Body of a robot's two-finger gripper. Datum: rear face, gripper axis.

- Rear: neck with a 31 mm spigot, 3 mm long, and four M4 on a 42 mm circle
- Jaw shafts: 98 mm ahead, 31 mm to each side, in 12 x 16 x 10 bushes with 12 x 16 x 3 seals; their worm wheels are 44 mm across with hubs 31.6 mm long
- Guide link pins: 74 mm ahead, 56 mm to each side, in 10 mm bushes
- On the axis: a 32 mm gearmotor, its face at 72 mm, on an 8 mm thick bracket, and a 28 mm worm. The bracket is 26 mm wide, stands 25 mm below the axis on two M3, 8 mm to each side, and reaches 1.8 mm into a slot in the lid
- Front face at 132 mm: a bearing carrier with a 36 mm spigot and four M3 at 40 x 34 mm

The motor must go in from the front. A flat lid closes one side 25 mm above the axis; links swing 31 mm above and below. Worm thrust reaches 3.2 kN forward when gripping and acts backward when opening. Hosed down: the flanges get sealant, and the screws a locker that seals their holes. 50 a year.

The lid side decides the shape: a tray that opens upward, milled from a 6061 block and painted. At 50 a year a casting pattern would save little, since every bore needs machining anyway.

It is 132 mm long, 132 mm wide across the link pins and 55 mm deep. With a 5 mm lid that makes 60 mm, 1 mm clear of the links on each side. The floor under the wheels lies 15.9 mm below the axis, 0.1 mm from their hubs.

The motor channel is deeper. Under the bracket the floor drops another 2.5 mm. The backward thrust acts midway up the bracket, so the step behind its foot takes about half and the lid's slot the rest, and the bracket's screws need not. With the lid off the bracket would tip, so the jaws must not be driven then. Forward thrust goes into the bearing carrier's four screws, 800 N each.

The 36 mm front bore passes the 32 mm motor. Four 4 mm holes through the front let a long key reach the neck's screws. Outside, the walls follow the wheels, and pockets underneath save weight.

The model, in CadQuery:

```python
"""Gripper case. x runs forward along the gripper axis, with the rear face at x = 228, and z points up to the lid."""

import math
import cadquery as cq

CASE_REAR, CASE_FRONT, CASE_HALF, LID_SEAM = 228, 360, 30, 25
INNER_PIVOT = (326, 31)
OUTER_PIVOT = (302, 56)
GRIP_MOTOR = 300
THRUST_FACE = 308
PITCH = {3: 0.5, 4: 0.7, 5: 0.8, 6: 1, 8: 1.25, 12: 1, 17: 1, 72: 1}
CLEARANCE = {2.9: 3.4, 3: 3.4, 4: 4.5, 4.8: 5.5, 5: 5.5, 6: 6.6, 8: 9}
SIDES = (1, -1)


def both_x(points):
    """A half outline and its mirror image across x = 0."""
    return [*points, *[(-p[0], *p[1:]) for p in reversed(points) if p[0]]]


def both_y(points):
    return [*points, *[(p[0], -p[1], *p[2:]) for p in reversed(points) if p[1]]]


def prism(points, z0, z1):
    """A polygon extruded from z0 to z1; a third number rounds that corner."""
    profile = cq.Workplane("XY", origin=(0, 0, z0))
    for i, p in enumerate(points):
        at = cq.Vector(p[0], p[1])
        start = at
        if len(p) == 3:
            before, after = points[i - 1], points[(i + 1) % len(points)]
            back = (cq.Vector(before[0], before[1]) - at).normalized()
            on = (cq.Vector(after[0], after[1]) - at).normalized()
            half = back.getAngle(on) / 2
            leg = p[2] / math.tan(half)
            start, end = at + back * leg, at + on * leg
            crown = at + (back + on).normalized() * (p[2] / math.sin(half) - p[2])
        profile = profile.lineTo(start.x, start.y) if i else profile.moveTo(start.x, start.y)
        if len(p) == 3:
            profile = profile.threePointArc(crown, end)
    return profile.close().extrude(z1 - z0)


def across(x):
    """A workplane across the gripper axis, with local axes (y, z)."""
    return cq.Workplane("YZ", origin=(x, 0, 0))


def pivots(pivot):
    return [(pivot[0], s * pivot[1]) for s in SIDES]


def tap(body, plane, points, size, reach):
    """Blind tapped holes for screws that reach so deep."""
    pitch = PITCH[size]
    return (
        body.copyWorkplane(plane)
        .pushPoints(points)
        .hole(size, reach + 1.5 * pitch)
        .copyWorkplane(plane)
        .pushPoints(points)
        .hole(round(size - pitch + 0.01, 1), reach + 3.2 * pitch)
    )


gripper_plan = both_y([(CASE_REAR, 34, 4), (290, 34), (290, 66, 8), (314, 66, 6), (320, 59, 7), (353, 59, 5), (CASE_FRONT, 52, 5)])
room = both_y([(CASE_REAR + 5, 22, 6.5), (297, 22, 6.5), (300, 42, 8), (316, 55.5, 12), (340, 55.5, 12), (351, 40, 12), (354, 24, 6.5)])

# sloping flanks
part = (
    across(CASE_REAR)
    .polyline(both_x([(52, -CASE_HALF), (52, 7), (34, LID_SEAM)]))
    .close()
    .extrude(291 - CASE_REAR)
)
part = part.intersect(prism(both_y([(CASE_REAR, 32.5), (254, 52), (300, 52)]), -CASE_HALF, CASE_HALF))
part = part.union(prism(gripper_plan, -CASE_HALF, LID_SEAM))

part = part.cut(prism(room, -15.9, LID_SEAM))
part = part.cut(prism(both_y([(CASE_REAR + 5, 19.5, 6.5), (354, 19.5, 6.5)]), 2.5 - LID_SEAM, LID_SEAM))
part = part.cut(prism(both_y([(CASE_REAR + 5, 25, 6.5), (278, 25, 6.5)]), 2.5 - LID_SEAM, LID_SEAM))
# the step behind the bracket takes half the thrust of opening, and the lid's slot the rest
part = part.cut(prism(both_y([(GRIP_MOTOR, 19.5, 6.5), (GRIP_MOTOR + 37, 19.5, 6.5)]), -LID_SEAM, 0))

# the walls run round the worm wheels
px, py = INNER_PIVOT
wheel_r = 30
wheel_side = (
    cq.Workplane("XY", origin=(0, 0, -CASE_HALF))
    .moveTo(px, py + wheel_r)
    .threePointArc(
        (px + wheel_r * math.sqrt(0.5), py + wheel_r * math.sqrt(0.5)),
        (px + math.sqrt(wheel_r**2 - (py - 27) ** 2), 27),
    )
    .lineTo(380, 27)
    .lineTo(380, 80)
    .lineTo(px, 80)
    .close()
    .extrude(15 + CASE_HALF)
    .edges("|Z")
    .fillet(5.5)
)
part = part.cut(wheel_side).cut(wheel_side.mirror("XZ"))
for s in SIDES:
    part = part.cut(prism([(x, s * y, 5.5) for x, y in ((234, 28), (293, 28), (287, 48.5), (256, 48.5))], -CASE_HALF, 6))
part = part.cut(prism(both_y([(236, 22, 5.5), (294, 22, 5.5)]), -CASE_HALF, 4.5 - CASE_HALF))

for pivot, d in ((INNER_PIVOT, 16), (OUTER_PIVOT, 10)):
    part = part.cut(
        cq.Workplane("XY", origin=(0, 0, -CASE_HALF))
        .pushPoints(pivots(pivot))
        .circle(d / 2)
        .extrude(CASE_HALF + LID_SEAM)
    )

# jaw bracket screws, countersunk from below
part = (
    part.copyWorkplane(cq.Workplane(cq.Plane((0, 0, -CASE_HALF), (1, 0, 0), (0, 0, -1))))
    .pushPoints([((GRIP_MOTOR + THRUST_FACE) / 2, s * 8) for s in SIDES])
    .cskHole(CLEARANCE[3], 2 * 1.12 * 3, 90, depth=5)
)

part = part.copyWorkplane(across(CASE_REAR + 6)).hole(31, 6)
part = part.copyWorkplane(across(CASE_FRONT)).hole(36, CASE_FRONT - 345)

# a long key reaches the neck's screws; the bearing carrier covers these holes
part = part.copyWorkplane(across(CASE_FRONT)).polarArray(42 / 2, 45, 360, 4).hole(4, 17)
part = part.copyWorkplane(across(CASE_REAR + 5)).polarArray(42 / 2, 45, 360, 4).hole(CLEARANCE[4], 5)

# palm screws and lid screws
part = tap(part, across(CASE_FRONT), [(i * 20, j * 17) for i in SIDES for j in SIDES], 3, 10 - 4)
part = tap(
    part,
    cq.Workplane("XY", origin=(0, 0, LID_SEAM)),
    [(x, s * y) for x, y in ((235, 28), (286, 28), (354, 46)) for s in SIDES],
    3,
    12 - 5,
)

result = part
```
